Please design the pinion that a servo motor uses to drive a gear unit's wheel. Take the shaft's front end as datum.

The wheel fixes the teeth: 14 of module 1.5, 20° left-hand helix, 20° pressure angle, profile shift 0.2. It meshes from 4 to 32 mm ahead of the datum, in gear oil. Peak torque is 15 N m either way, which puts 1,450 N across the teeth.

The steel shaft has a blind bore of 18 mm, 49 deep, and is 25.3 mm across at its front edge. A ball bearing sits on it from 14 to 30 mm behind the datum, and its seat must not swell. A seal for a 28 mm shaft and the bearing are fitted over the pinion, so it must stay under 28 mm.

Our shop can't finish hardened teeth; an outside gear shop does, and it holds the work between centres. Quantity: 1,200 a year.

The root circle is only 19.2 mm, too small to be bored for a sound spigot, so the pinion has a shank that goes into the shaft. The shank is 18.04 mm across, just under the root circle. The hob can therefore run out over it, and the teeth are full right up to the shaft's end. Bending at the shaft's mouth is 1,450 × 17.5 / 570 = 45 MPa.

The 35 mm of teeth cover the wheel, and their tips are at 26 mm. The shank grips by 0.04 mm on two bands, 11 and 13 mm long. Between them it is relieved to 17.6 mm, so the bearing's seat over it doesn't swell. The front band alone holds about 90 N m at a friction of 0.12.

16MnCr5 is turned, hobbed and case hardened, for hard flanks on a tough core. Shank and flanks are finished between the same two centres. A 4 mm hole joins them and lets air out of the blind bore during pressing.

CAD program (FreeCAD, mm):

```python
"""Pinion. Its origin lies in the shoulder that stops on the shaft's end. After hardening, a gear shop hones the flanks to class 6 between the two centres"""

import math
import FreeCAD as App
import Part
from FreeCAD import Vector

LEAD_IN = 0.5
SHRINK = 0.04
MODULE, TEETH, HELIX, SHIFT, FACE = 1.5, 14, -20, 0.2, 35  # left-hand teeth
PINION_PITCH_D = MODULE * TEETH / math.cos(math.radians(HELIX))
PINION_D = PINION_PITCH_D + 2 * MODULE * (1 + SHIFT)
SHANK_D = 18
SHANK_L = 46
CENTRE_D = 6
VENT_D = 4
WAIST_D, WAIST = 17.6, (12, 32)  # the shank is relieved under the front bearing, whose seat would otherwise swell


def tan(degrees):
    return math.tan(math.radians(degrees))


def polar(radius, angle):
    return Vector(radius * math.cos(math.radians(angle)), radius * math.sin(math.radians(angle)), 0)


def section(points):
    """Half a section in radius and z, to be revolved."""
    corners = [Vector(r, 0, z) for r, z in points]
    return Part.Face(Part.makePolygon(corners + corners[:1]))


def toothed(module, teeth, shift=0, helix=0, thicker=0, tip=1, root=1.25):
    """The end view of involute teeth of 20 degrees, the first on x."""
    slant = math.cos(math.radians(helix))
    pitch_r, pressure = module * teeth / slant / 2, math.atan(tan(20) / slant)
    base_r, tip_r, root_r = pitch_r * math.cos(pressure), pitch_r + module * (tip + shift), pitch_r - module * (root - shift)
    involute = lambda a: math.tan(a) - a
    half = lambda r: math.degrees((math.pi / 2 + 2 * shift * tan(20)) / teeth + thicker / 2 / pitch_r + involute(pressure) - involute(math.acos(min(base_r / r, 1))))
    start = max(base_r, root_r)
    flank = (start, (start + tip_r) / 2, tip_r)
    edges = []
    for k in range(teeth):
        mid, nxt = 360 * k / teeth, 360 * (k + 1) / teeth
        if start > root_r:
            edges.append(Part.LineSegment(polar(root_r, mid - half(start)), polar(start, mid - half(start))))
        edges.append(Part.Arc(*[polar(r, mid - half(r)) for r in flank]))
        edges.append(Part.Arc(polar(tip_r, mid - half(tip_r)), polar(tip_r, mid), polar(tip_r, mid + half(tip_r))))
        edges.append(Part.Arc(*[polar(r, mid + half(r)) for r in reversed(flank)]))
        if start > root_r:
            edges.append(Part.LineSegment(polar(start, mid + half(start)), polar(root_r, mid + half(start))))
        edges.append(Part.Arc(polar(root_r, mid + half(start)), polar(root_r, (mid + nxt) / 2), polar(root_r, nxt - half(start))))
    return Part.Wire([e.toShape() for e in edges])


PINION_SHANK = [((SHANK_D + SHRINK) / 2, 0), ((SHANK_D + SHRINK) / 2, SHANK_L - 1.5), (SHANK_D / 2 - LEAD_IN, SHANK_L)]
PINION_WAIST = [(SHANK_D / 2 + 0.3, WAIST[1] + 1), (WAIST_D / 2, WAIST[1] - 1.5), (WAIST_D / 2, WAIST[0] + 1.5), (SHANK_D / 2 + 0.3, WAIST[0] - 1)]

origin, axis = Vector(0, 0, 0), Vector(0, 0, 1)
bottom = Vector(0, 0, -FACE)

twist = math.degrees(FACE * tan(HELIX) / (PINION_PITCH_D / 2))
end_view = toothed(MODULE, TEETH, SHIFT, HELIX).translated(bottom)
spine = Part.Wire([Part.makeLine(bottom, origin)])
guide = Part.makeHelix(360 / abs(twist) * FACE, FACE, 1, 0, twist < 0).translated(bottom)
sweep = Part.BRepOffsetAPI.MakePipeShell(spine)
sweep.setAuxiliarySpine(guide, True, 0)
sweep.add(end_view)
sweep.build()
sweep.makeSolid()
pinion = sweep.shape()

pinion = pinion.cut(section([(PINION_D / 2 - 2, -FACE - 1), (PINION_D / 2 + 1, 2 - FACE), (PINION_D / 2 + 1, -FACE - 1)]).revolve(origin, axis, 360))
pinion = pinion.fuse(section([(0, 0), *PINION_SHANK, (0, SHANK_L)]).revolve(origin, axis, 360)).removeSplitter()
pinion = pinion.cut(section(PINION_WAIST).revolve(origin, axis, 360))
cone = (CENTRE_D - VENT_D) / 2 / tan(30)
pinion = pinion.cut(section([(0, -FACE), (CENTRE_D / 2, -FACE), (VENT_D / 2, cone - FACE), (VENT_D / 2, SHANK_L - cone), (CENTRE_D / 2, SHANK_L), (0, SHANK_L)]).revolve(origin, axis, 360))

result = pinion
Part.show(result)
```
